Design the cover that keeps dust off 96 pipette tips standing in a bench rack. Heights are from the ledge that carries it.

- Rack: above the ledge rises a block 111.2 × 75.2 mm at its foot and 6 mm high, leaning in 1°, with 0.8 mm corners. The ledge's outer edge is 114.2 × 78.2 mm, rounded by 0.4.
- Tips: rims at 29.5 mm, over an area of 106.3 × 70.3 mm. The cover must not touch them.
- Use: lifted off and put back with one hand, at 0.5 N or less; the emptied rack weighs only 0.56 N and must stay down.
- The user counts the tips left without opening.
- Autoclaved in place at 121 °C for 15 minutes; steam must get in.
- Wiped with ethanol or bleach.
- Yearly need: 500,000.

With 0.5 N allowed, any snap or friction fit risks lifting the rack, so the lid is held by its own weight, about 0.18 N. It is a plain five-sided shell, injection moulded in natural PP, which is translucent enough to show the tips and stands the steam.

The mouth is 112 × 76 mm inside. With 2° of draft that leaves about 0.3 mm a side at the block's upper edge: enough for it to drop freely, and no seal against steam. The 1 mm wall brings the outside to 114 × 78 mm, just within the ledge. At 32 mm high, the ceiling lies at 31 mm, 1.5 mm over the rims, and the sloping sides still pass the outer tips by 1.8 mm. The upper edges and corners are rounded, 1.2 mm outside and 0.4 mm inside.

CAD program (CadQuery, mm):

```python
"""Lid."""

import cadquery as cq

LID_LENGTH, LID_WIDTH, LID_HEIGHT = 114, 78, 32
LID_WALL, LID_DRAFT, LID_R, LID_INNER_R = 1, 2, 1.2, 0.4


def lid_block(wall, radius):
    """The lid as a solid; with a wall, the room inside it."""
    return (
        cq.Workplane("XY")
        .rect(LID_LENGTH - 2 * wall, LID_WIDTH - 2 * wall)
        .extrude(LID_HEIGHT - wall, taper=LID_DRAFT)
        .edges("not <Z")
        .fillet(radius)
    )


result = lid_block(0, LID_R).cut(lid_block(LID_WALL, LID_INNER_R))
```
